In a knock-down, each shroud of a model yacht pulls up with 32 N on an eye at the deck's edge, 61.5 mm off the centreline, where the hull is only a thin plastic skin. A strut on each side must carry that pull to the mast's column, which is 9 mm wide on the centreline and runs from the deck to a foot 74 mm below the sheer. At this station the inside of the skin is about 66 mm off the centreline at the sheer and 77 mm deep, well rounded at the bilge, and a rail 2.5 mm thick lies along its top edge; the bilge can be wet, and 120 struts are needed a year. The eye's legs pass through a plywood pad under that rail; the strut stands just aft of the pad and is glued to it, with its middle 6.5 mm aft of the eye. Two forks on the column, 2.3 mm wide inside, take the strut's inner edge.

The pull acts about 57 mm outside the column, so the deeper the strut is at the column, the smaller the forces in it. I use the full height there and taper outward to an end about 20 mm high, cut to the curve of the skin and glued to it.

That makes a triangle with a top rail and a diagonal, about 64 mm apart at the column: 32 x 57 / 64 = 29 N in the rail. The rail is 5 mm deep in 2 mm plywood, so it sees under 3 MPa. The middle does no work and is cut away, with 2 mm corners. The top edge lies 2.5 mm below the sheer, under the rail of the hull.

Laser-cut plywood suits it: the outline holds all the shape, the edges glue well, and varnish on the other faces keeps the bilge water out. The outline is flat, so one cut serves both sides, turned round.

CAD program (CadQuery, mm):

```python
"""Shroud strut. Ties the shroud's eye and the shell to the mast's column.
Drawn lying flat: x runs outboard from the centreline, y up from the sheer."""

import cadquery as cq
from math import cos, pi, radians, sin, tan

LENGTH, BUMPER_L = 650, 8
STEM_X = LENGTH - BUMPER_L
SKIN = 0.85
BED = 0.19
BOND = 0.1
FLARE = 3.5  # of the topsides, degrees
STATIONS = [(0, 56, 42, 4.2), (80, 63, 55, 3.4), (160, 67.5, 68, 2.9), (240, 69.5, 76, 2.6), (320, 68, 78, 2.5),
            (400, 62, 75, 2.4), (480, 49, 68, 2.3), (560, 30, 60, 2.3), (STEM_X, 6, 54, 3.4)]
FRAME_T = 2
INWALE_T = 2.5
EYE_PAD = (10.8, 5.6)
STRUT_END = 16
STRUT_RAIL = 5
BOX_FOOT = -74
CHAIN_X = 349
CHAIN_Y = 61.5
SOCKET_D = 9


def hull_section(x, half, depth, fullness, wall=0):
    """A station, less a wall: a superellipse with flared topsides, closed across the sheer."""
    lean, points, steps = min(depth * tan(radians(FLARE)), 0.45 * half), [], list(range(17))
    for k in steps:
        across, down = cos(k * pi / 16), abs(sin(k * pi / 16))
        reach = (abs(across) ** fullness + down ** fullness) ** (-1 / fullness)
        points.append(cq.Vector(x, (half - lean * reach * down) * reach * across, -depth * reach * down))
    chords = [cq.Vector(0, 0, -1), *(b - a for a, b in zip(points, points[2:])), cq.Vector(0, 0, 1)]
    points = [point + chord.normalized().cross(cq.Vector(wall, 0, 0)) for point, chord in zip(points, chords)]
    return cq.Wire.assembleEdges([cq.Edge.makeSpline(points, parameters=steps), cq.Edge.makeLine(points[-1], points[0])])


def hull_room():
    """What is glued into the shell reaches this far."""
    return cq.Solid.makeLoft([hull_section(*row, SKIN + BED) for row in STATIONS])


def station(x):
    cutter = cq.Face.makePlane(4 * LENGTH, 4 * LENGTH, (x, 0, 0), (1, 0, 0))
    section = hull_room().intersect(cutter).Faces()[0]
    return cq.Plane.named("YZ", (x, 0, 0)).toLocalCoords(section)


STRUT_X = CHAIN_X - EYE_PAD[0] / 2 - BOND - FRAME_T / 2

inner, outer, top = SOCKET_D / 2 + BOND, CHAIN_Y + 6, -INWALE_T
shell = cq.Solid.extrudeLinear(station(STRUT_X + FRAME_T / 2), cq.Vector(0, 0, FRAME_T))

window = (
    cq.Workplane("XY")
    .polyline([(inner + STRUT_RAIL, top - STRUT_RAIL), (inner + STRUT_RAIL, BOX_FOOT + 2 * STRUT_RAIL),
               (outer - STRUT_END / 2, top - STRUT_RAIL)])
    .close()
    .extrude(FRAME_T)
    .edges("|Z")
    .fillet(2)
)

result = (
    cq.Workplane("XY")
    .polyline([(inner, top), (inner, BOX_FOOT + BOND), (inner + 4, BOX_FOOT + BOND), (outer, top - STRUT_END), (outer, top)])
    .close()
    .extrude(FRAME_T)
    .intersect(cq.Workplane(obj=shell))
    .cut(window)
)
```
